- Lets dirty water up into a pool robot's dirt pan, and shuts when the pump stops so that the dirt stays in.
- Datum: the flat top of the inlet's rim. The opening there is 99 × 15 mm, with a wall about 2.5 mm thick round it.
- Held along one long side: three collars, 5.3 mm across and 1.25 mm high, stand 44 mm apart in a row 16 mm from the opening's centreline. A clamp bar 10.6 mm wide is screwed down onto them.
- Headroom above the rim: 19 mm.
- Opened by suction alone, to about 45°; roughly 50 L/min passes.
- Chlorinated water, sand, leaves.
- 80,000 a year.

A flap that bends needs no hinge for sand to jam. Silicone sheet stays supple in pool water and is heavier than water, so it settles shut by itself.

I use 1.5 mm sheet. The collars are 1.25 mm high, so the bar squeezes it by 0.25 mm and then stops; the screws cannot crush it. Taking E as 3 MPa, about 1.3 N of suction on the opening holds it at 45°, or 0.9 kPa.

The piece measures 110 × 34 mm. It passes the opening by about 5 mm at the ends and 4 mm at the free edge, enough to seal on the rim's flat top. Open at 45° it rises some 17 mm, within the headroom.

Three 5.5 mm holes drop over the collars. The outline is flat with rounded corners, so one stroke of a steel-rule die cuts it, holes included.

CAD program (OpenSCAD, mm):

```openscad
// Intake flap. Origin under its middle screw; it reaches toward -y.

$fn = 96;

CLAMP_PITCH = 44;
CLAMP_COLLAR_D = 5.3;
INTAKE_FLAP_L = 110;
INTAKE_FLAP_W = 34;
INTAKE_FLAP_T = 1.5;
eps = 0.01;

// A rectangle with round corners.
module oblong(length, width, radius) {
    offset(r = radius)
        square([length - 2 * radius, width - 2 * radius], center = true);
}

difference() {
    translate([0, 6 - INTAKE_FLAP_W / 2, 0])
        linear_extrude(INTAKE_FLAP_T)
            oblong(INTAKE_FLAP_L, INTAKE_FLAP_W, 3);

    for (x = [-CLAMP_PITCH, 0, CLAMP_PITCH])
        translate([x, 0, -eps])
            cylinder(d = CLAMP_COLLAR_D + 0.2, h = INTAKE_FLAP_T + 2 * eps);
}
```
